A circuit board in a small quadcopter floats on silicone grommets between two plastic prints, and an M2 screw runs through each grommet. Design the spacer that carries the screw's pull past the silicone and lines the prints up.

Take z = 0 at the face of one print. The other print's face is at z 4.0, and two of your spacers meet end to end between them, one from each side. The fitted grommet is 3.2 mm high with a 3.0 mm bore, and sits midway. Each print has a seat 3.3 mm across and 1.2 mm deep, with a 0.3 mm chamfer at its mouth.

The same spacer also locates the battery cradle under the floor. There the cradle has that same seat, and the floor has a recess 4.7 mm across and 0.4 mm deep, then a 3.3 mm hole to 2.2 mm, with the same chamfer at the hole's mouth.

Screws are drawn up only snug. Each craft takes ten, so 500 a year.

Two spacers share the 4 mm gap, so each stands 2 mm above its print. The grommet leaves 0.4 mm at each end, and that becomes a collar.

The collar is needed because a plain 3 mm tube would drop into the 3.3 mm seat. The seat's chamfer opens to 3.9 mm, so at 4.4 mm across the collar bears on the print 0.25 mm all round, enough for a snug screw.

Below the collar a 3 mm spigot, 1 mm long, enters the seat with 0.3 mm of play and 0.2 mm free under its end, so the collar always lands first. Above it the 3 mm body fills the grommet's bore. The 2.2 mm bore clears the M2 screw and leaves a 0.4 mm wall.

Free-cutting brass C360, turned from bar, suits a part this small and thin. The outer ends have 0.1 mm chamfers, the collar's root a 0.2 mm fillet, and the bore a 0.15 mm countersink at the spigot end to lead in a screw that comes from that side. The far spacer at each grommet takes the screw at its plain end, and the grommet holds the two in line.

CAD program (FreeCAD, mm):

```python
"""Sleeve."""

import math

import FreeCAD as App
import Part
from FreeCAD import Vector

BOARD_T = 1.2
GROMMET_FLANGE = 1
SLEEVE_D, SLEEVE_BORE, SLEEVE_EDGE, SLEEVE_MOUTH, SLEEVE_ROOT = 3, 2.2, 0.1, 0.15, 0.2
COLLAR_D, COLLAR_T, SPIGOT = 4.4, 0.4, 1
SLEEVE_L = COLLAR_T + GROMMET_FLANGE + BOARD_T / 2  # two meet in each grommet
outside = SLEEVE_D
bore = SLEEVE_BORE
length = SLEEVE_L

inner, r = bore / 2, outside / 2
points = [
    Vector(r, 0, COLLAR_T + SLEEVE_ROOT),
    Vector(r, 0, length - SLEEVE_EDGE),
    Vector(r - SLEEVE_EDGE, 0, length),
    Vector(inner, 0, length),
    Vector(inner, 0, -SPIGOT + SLEEVE_MOUTH),  # leads in a screw that comes from this end
    Vector(inner + SLEEVE_MOUTH, 0, -SPIGOT),
    Vector(r - SLEEVE_EDGE, 0, -SPIGOT),
    Vector(r, 0, -SPIGOT + SLEEVE_EDGE),
    Vector(r, 0, 0),
    Vector(COLLAR_D / 2, 0, 0),
    Vector(COLLAR_D / 2, 0, COLLAR_T),
    Vector(r + SLEEVE_ROOT, 0, COLLAR_T),
]
k = SLEEVE_ROOT * (1 - math.sqrt(0.5))
root = Part.Arc(points[-1], Vector(r + k, 0, COLLAR_T + k), points[0]).toShape()
section = Part.Face(Part.Wire(Part.makePolygon(points).Edges + [root]))
sleeve = section.revolve(Vector(0, 0, 0), Vector(0, 0, 1), 360)

result = sleeve
Part.show(result)
```
